A window robot stands on two turning discs. This shaft carries one of them, outside in the wet, and its gear wheel inside. 120,000 a year.

Heights in mm from the housing floor that the lower bearing stands on; the glass is at -25.5.

- Lower bearing: 10 bore, 0 to 5, inner ring 12.9 outside. It is already in the housing when the shaft comes in from above.
- Gear wheel: hexagon hole 8.4 across flats, hub from 7 to 17.3.
- Upper bearing: 6 bore, 18 to 23, inner ring 8.2 outside, seals 0.3 below its faces. Its outer ring can float 0.3 away from the glass, and then stops against the housing.
- Disc: hexagon socket from -14 to -2.7, 8.7 across flats at its mouth and 8.5 at its floor, held by an M4 screw that reaches 7 into the shaft.
- Loads: 1.75 N m; 26 N sideways at the glass, from weight and drag; 94 N sideways from the wheel at 13; 52 N of thrust away from the glass, 30 from suction and 22 from the worm.

Water reaches the disc's end, so the shaft is stainless steel, in the free-cutting grade 303. Journals and thread are turned in one chucking, and the two hexagons are then milled.

The order of assembly sets the diameters. The lower end has to pass a 10 mm bore, so the 8.5 mm hexagon has its corners turned down to 9.7 mm. Above the bearing, a 12 mm collar 2 mm high rests on the inner ring and carries the wheel's hub. The upper hexagon ends in a shoulder, which passes the thrust to the upper bearing if the press in the lower one gives way. At up to 9.1 mm across, the shoulder overhangs the 8.2 mm inner ring, and clears the seal only by the 0.3 mm that the seal is sunk.

The journals are 10.008 and 6.008 mm, for a light press. The disc's end is drilled 12 mm deep and tapped M4 for 9 mm, so the screw doesn't bottom. Taken as an 8.5 mm tube with that 4 mm hole, the shaft sees about 15 MPa in torsion.

The model, in OpenSCAD:

```openscad
// Disc shaft. Z is 0 at the glass, so the housing floor is at 25.5.

$fn = 96;

WALL = 2;
DISC_SCREW = 4;
DISC_PITCH = 0.7;
UNDER_Z = 23.5;
FLOOR_Z = UNDER_Z + WALL;
// 6800 and 686: bore, outside, width, inner ring
LOWER_BEARING = [10, 19, 5, 12.9];
SMALL_BEARING = [6, 13, 5, 8.2];
JOURNAL_OVER = 0.008;
SHAFT_END_Z = 11.5;
SHAFT_D = 9.7;
SHAFT_HEX = 8.5;
COLLAR_D = 12;
COLLAR_H = 2;
SHAFT_CHAMFER = 0.3;
SHAFT_TAP_DEPTH = 9;
SHAFT_DRILL_DEPTH = 12;
FLATS_END_Z = 23;
UPPER_BEARING_Z = 43.5;
SHAFT_COLLAR_Z = FLOOR_Z + LOWER_BEARING[2];
WHEEL_HUB_Z = SHAFT_COLLAR_Z + COLLAR_H;
SHAFT_TOP_Z = UPPER_BEARING_Z + SMALL_BEARING[2];
eps = 0.01;

module hexagon(across) {
    circle(d = across / cos(30), $fn = 6);
}

// Everything outside the hexagon, from z0 to z1.
module flats(z0, z1) {
    translate([0, 0, z0])
        linear_extrude(z1 - z0)
            difference() {
                circle(COLLAR_D);
                hexagon(SHAFT_HEX);
            }
}

// A hole up from the disc's end.
module hole(d, depth) {
    translate([0, 0, SHAFT_END_Z - eps])
        cylinder(d = d, h = depth + eps);
}

// Radius and height of each corner of the disc shaft, from the disc's end.
module shaft_profile() {
    seat = SHAFT_D / 2;
    lower = (LOWER_BEARING[0] + JOURNAL_OVER) / 2;
    upper = (SMALL_BEARING[0] + JOURNAL_OVER) / 2;
    c = SHAFT_CHAMFER;
    polygon([
        [0, SHAFT_END_Z],
        [seat - c, SHAFT_END_Z],
        [seat, SHAFT_END_Z + c],
        [seat, FLOOR_Z - 1],
        [lower, FLOOR_Z - 0.5],
        [lower, SHAFT_COLLAR_Z],
        [COLLAR_D / 2, SHAFT_COLLAR_Z],
        [COLLAR_D / 2, WHEEL_HUB_Z],
        [seat, WHEEL_HUB_Z],
        [seat, UPPER_BEARING_Z - c],
        [seat - c, UPPER_BEARING_Z],
        [upper, UPPER_BEARING_Z],
        [upper, SHAFT_TOP_Z - c],
        [upper - c, SHAFT_TOP_Z],
        [0, SHAFT_TOP_Z]
    ]);
}

module disc_shaft() {
    difference() {
        rotate_extrude() shaft_profile();
        flats(SHAFT_END_Z - eps, FLATS_END_Z);
        flats(WHEEL_HUB_Z, UPPER_BEARING_Z + eps);
        hole(DISC_SCREW, SHAFT_TAP_DEPTH);
        hole(DISC_SCREW - DISC_PITCH, SHAFT_DRILL_DEPTH);
    }
}

disc_shaft();
```
